Four of these hold two level 3 mm plates apart in the frame of a tabletop robot, which makes 120 a year. The plates' inner faces must stand 151 mm apart, the same as the shoulders of two guide rods beside the posts, and each plate has a 4.5 mm hole on the post's axis for an M4 x 10 screw. A lift screw between the plates can push the upper one away with 80 N. The two nearest posts take most of that, about 34 N each. One post also has a thin lead tied to it. The frame is closed in and used indoors.

The length matters most here. If the posts differ from the rods' 151 mm, the screws bend the plates and the rods no longer stand parallel. So the part is a plain bar with both ends faced square to that length.

I take 8 mm drawn bar in aluminium 6061-T6, which needs no work on its outside. An M4 thread in each end leaves a wall of 2 mm, or 38 mm² of metal, and 34 N on that is under 1 MPa. The diameter is set by the thread and by a fair seat on the plate.

The threads are 9 mm deep. An M4 x 10 screw through a 3 mm plate enters by 7 mm, so it clamps before it reaches the end of the thread. The edges are broken by 0.3 mm, so a burr can't hold the plate off and ties don't chafe.

CAD program (CadQuery, mm):

```python
"""Frame post."""

import math
import cadquery as cq

LIFT_DOWN, LIFT_UP = 60, 40  # stroke below and above the drawn height
FOOT_H = 5
PLATE_T = 3
BASE_Z = FOOT_H + PLATE_T
POST_D = 8
POST_THREAD = 9
BUFFER_T = 3
BUSH_L = 45
BUSH_TOP = BASE_Z + BUFFER_T + LIFT_DOWN + BUSH_L
TOP_PLATE_Z = BUSH_TOP + LIFT_UP + BUFFER_T
PITCH = {2: 0.4, 2.5: 0.45, 3: 0.5, 4: 0.7}
TAP_DRILL = {2: 1.6, 2.5: 2.05, 3: 2.5, 4: 3.3}
BREAK = 0.3


def drill_depth(size, thread):
    """Full-diameter depth of the core hole under a blind thread."""
    return thread + 3 * PITCH[size]


def tapped(size, thread):
    """Cutter for a blind thread down from the origin, with the core hole and the drill's point."""
    core, deep = TAP_DRILL[size], drill_depth(size, thread)
    point = core / 2 / math.tan(math.radians(59))
    return (
        cq.Workplane("XZ")
        .polyline([
            (0, 0),
            (size / 2, 0),
            (size / 2, -thread),
            (core / 2, -thread),
            (core / 2, -deep),
            (0, -deep - point),
        ])
        .close()
        .revolve(360, (0, 0, 0), (0, 1, 0))
    )


FRAME_POST_L = TOP_PLATE_Z - BASE_Z
length = FRAME_POST_L

thread_hole = tapped(4, POST_THREAD)

bar = (
    cq.Workplane("XY")
    .circle(POST_D / 2)
    .extrude(length)
    .edges("%CIRCLE")
    .chamfer(BREAK)
    .cut(thread_hole.mirror("XY"))
    .cut(thread_hole.translate((0, 0, length)))
)

result = bar
```
